A 250 A fuse link plugs into its base with two of these contacts, one at each end. Heights count outward from the face of the copper foot that carries the contact.

- Foot: 6 mm thick, below the zero face. The contact is brazed into it through its full thickness.
- A gasket and an end plate surround the contact from 0 to 3 mm.
- Its tip stands at 37 mm.
- The base's sprung jaws grip from 9.5 mm outward. They take a contact 6 ± 0.2 mm thick and at least 20 mm wide.
- It enters the jaws edgewise, and has to spread them itself.
- Pulling the link out loads it with 175 N along its width, about 23 mm above zero.
- It carries 250 A for years.
- 200,000 a year.

Copper carries the current, and silver plating keeps the contact faces good for years in the jaws. One section runs the whole 43 mm, from the foot's inner face to the tip, so a slug cropped from 6 mm strip can be cold pressed to shape without scrap.

The section is 6 × 20 mm. Both edges taper at 30° a side to a 2 mm nose radius, which wedges the jaws apart as the link is pushed in. A 4 mm radius blends each taper into the flat sides. That leaves 107 mm², or 2.3 A/mm².

The pull gives 175 × 23 = 4.0 N·m at the foot. Across the width the section modulus is about 295 mm³, so the stress is 14 MPa, which even copper softened by brazing bears. The tip's edges are broken by 0.3 mm.

CAD program (CadQuery, mm):

```python
"""Blade. z = 0 is level with the face of its foot that seats on the gasket."""

from math import radians, sin, tan
import cadquery as cq

LENGTH = 135
BLADE_T, BLADE_W = 6, 20
LEAD_ANGLE, NOSE_R, FLANK_R = 30, 2, 4
TIP_BREAK = 0.3
FOOT_T = 6
BODY_L = 61
MID = LENGTH / 2
BLADE_L = MID - BODY_L / 2


def blade_outline():
    """The blade's section: both edges taper to a nose that spreads the jaws."""
    x = BLADE_T / 2
    apex = BLADE_W / 2 - NOSE_R + NOSE_R / sin(radians(LEAD_ANGLE))
    y = apex - x / tan(radians(LEAD_ANGLE))
    return [(0, -apex), (x, -y), (x, y), (0, apex), (-x, y), (-x, -y)]


blade = (
    cq.Workplane("XY", origin=(0, 0, -FOOT_T))
    .polyline(blade_outline())
    .close()
    .extrude(FOOT_T + BLADE_L)
    .edges("|Z and (>Y or <Y)")
    .fillet(NOSE_R)
    .edges("|Z and (>X or <X)")
    .fillet(FLANK_R)
    .faces(">Z")
    .edges()
    .chamfer(TIP_BREAK)
)

result = blade
```
